- Holds motor, crank and diaphragm of a small vacuum pump in line. 1,000 a year.
- Datum: shaft axis in the rod's plane; x to the diaphragm, y away from the motor, z up; mm.
- Motor: 42 across, face at y = -10, pilot 16, four M3 on a 35 circle at 45°.
- Crank: throw 2.25; rod eye 25 across, y = ±3.5; balance weight 13 radius, to y = 10.2. Rod and crank enter together from the diaphragm side. M3 set screw at y = 7.2, tightened along z.
- Diaphragm: 1.5 thick, 24 radius, free inside 21.5, with a 1 mm bead at its edge. It must not crease. The support disc behind it, 26 across, comes back to x = 24.3 as it rocks.
- Head: 50 square, at x = 30; M3 at (y,z) = (±20,±20); pegs 5.5 x 1.2 at all but (20,20).
- Cover at y = 13: M3 at (x,z) = (-14,20.5), (14,-20.5).
- Feet at z = -25: M3 at (±11,-1).
- Force: 56 N along x.

Motor pilot, crank and diaphragm seat must agree closely, so I mill them in one block of 6061.

The rod's eye sweeps 12.5 + 2.25 = 14.75 mm from the shaft. A room 33 mm square leaves it 1.75 mm, and corners of 5.5 mm radius still clear the motor screws' heads. The room is open at y = 13 for fitting those screws, and a 4 mm floor carries the motor.

A window of 17 x 29 mm toward the diaphragm lets the assembled rod and crank slide in.

The diaphragm's seat is 1.2 mm deep, which squeezes the 1.5 mm rim by 20%, and a groove takes the bead. The edge of the bore is rounded to 2 mm, so the rubber rolls over it instead of creasing.

One 5 mm hole through the top and bottom walls admits the set screw's key. It also vents the room, so the diaphragm does not work against trapped air.

The model, in CadQuery:

```python
"""Crankcase."""

import math
import cadquery as cq


def corners(x, y):
    return [(u * x, v * y) for v in (-1, 1) for u in (-1, 1)]


def square_on(pitch_circle):
    half = pitch_circle / 2 * math.cos(math.radians(45))
    return corners(half, half)


TAP_DRILL = {2.5: 2.05, 3: 2.5, 4: 3.3, 5: 4.2, 6: 5}
CLEAR = {2.5: 2.9, 3: 3.4, 4: 4.5}
LEAD_IN = 0.5
PUMP_SIZE = 50
MOTOR_PCD = 35
PILOT_D = 16
CASE_BACK, CASE_MOTOR, CASE_OPEN, FLANGE_BACK, FLANGE_FRONT = -21, -10, 13, 22, 30
CRANK_ROOM, CRANK_ROOM_R, CRANK_FLOOR = 33, 5.5, -6
WINDOW_W, WINDOW_H, WINDOW_R, WINDOW_DEPTH = 17, 29, 3.5, 16
FREE_R = 21.5
BORE_ROUND = 2
BORE_R, BORE_DEPTH, RIM_R, RIM_GAP, BEAD_W, BEAD_H = FREE_R - BORE_ROUND, 6.5, 24, 1.2, 1.5, 1
HEAD_SCREW = 20
PEG_SEAT_D = 5.8
PEG_SEAT = 1.5
HEAD_SCREWS, MOTOR_SCREWS = corners(HEAD_SCREW, HEAD_SCREW), square_on(MOTOR_PCD)
PEGS = HEAD_SCREWS[:3]  # the fourth corner has neither peg nor seat, so the head seats one way round only
LID_SCREWS = [(-14, 20.5), (14, -20.5)]
LID_THREAD = 6.5
LID_DRILL = 8
FOOT_SCREWS, KEY_HOLE = [(-11, -1), (11, -1)], 5
BEARING_W = 5
SHOULDER_L = 1.7
HUB_L = 6
HUB_Y = BEARING_W / 2 + SHOULDER_L + HUB_L / 2


def crankcase_plan():
    half = PUMP_SIZE / 2
    return [(CASE_BACK, CASE_MOTOR), (FLANGE_BACK, CASE_MOTOR), (FLANGE_BACK, -half), (FLANGE_FRONT, -half), (FLANGE_FRONT, half), (FLANGE_BACK, half), (FLANGE_BACK, CASE_OPEN), (CASE_BACK, CASE_OPEN)]


front = cq.Workplane("YZ", origin=(FLANGE_FRONT, 0, 0))
motor_side = cq.Workplane("XZ", origin=(0, CASE_MOTOR, 0))
open_side = cq.Workplane("XZ", origin=(0, CASE_OPEN, 0))
foot = cq.Workplane("XY", origin=(0, 0, -PUMP_SIZE / 2))

crank_room = (
    cq.Workplane("XY", origin=(0, CRANK_FLOOR, 0))
    .box(CRANK_ROOM, CASE_OPEN - CRANK_FLOOR, CRANK_ROOM, centered=(True, False, True))
    .edges("|Y")
    .fillet(CRANK_ROOM_R)
)
window = (
    cq.Workplane("XY", origin=(FLANGE_FRONT - WINDOW_DEPTH, CRANK_FLOOR, 0))
    .box(WINDOW_DEPTH, WINDOW_W, WINDOW_H, centered=(False, False, True))
    .edges("|X")
    .fillet(WINDOW_R)
)

case = (
    cq.Workplane("XY")
    .polyline(crankcase_plan())
    .close()
    .extrude(PUMP_SIZE / 2, both=True)
    .cut(crank_room)
    .cut(window)
)
case = (
    case.copyWorkplane(front)
    .circle(RIM_R)
    .circle(RIM_R - BEAD_W)
    .cutBlind(-RIM_GAP - BEAD_H)
    .copyWorkplane(front)
    .cboreHole(2 * BORE_R, 2 * RIM_R, RIM_GAP, BORE_DEPTH)
    .pushPoints(HEAD_SCREWS)
    .hole(3, FLANGE_FRONT - FLANGE_BACK)
    .pushPoints(PEGS)
    .hole(PEG_SEAT_D, PEG_SEAT)
)
case = (
    case.edges("%CIRCLE")
    .filter(lambda e: abs(e.radius() - BORE_R) < 0.01)
    .edges(">X")
    .fillet(BORE_ROUND)
)
case = (
    case.copyWorkplane(motor_side)
    .cskHole(PILOT_D, PILOT_D + 2 * LEAD_IN, 90, CRANK_FLOOR - CASE_MOTOR)
    .pushPoints(MOTOR_SCREWS)
    .hole(CLEAR[3], CRANK_FLOOR - CASE_MOTOR)
)
case = (
    case.copyWorkplane(open_side)
    .pushPoints(LID_SCREWS)
    .circle(1.5)
    .cutBlind(LID_THREAD)
    .pushPoints(LID_SCREWS)
    .circle(TAP_DRILL[3] / 2)
    .cutBlind(LID_DRILL)
)
case = (
    case.copyWorkplane(foot)
    .pushPoints(FOOT_SCREWS)
    .circle(1.5)
    .cutBlind((PUMP_SIZE - CRANK_ROOM) / 2)
    # through both walls: it vents the crank room, and takes the key of the set screw
    .pushPoints([(0, HUB_Y)])
    .circle(KEY_HOLE / 2)
    .cutBlind(PUMP_SIZE)
)

result = case
```
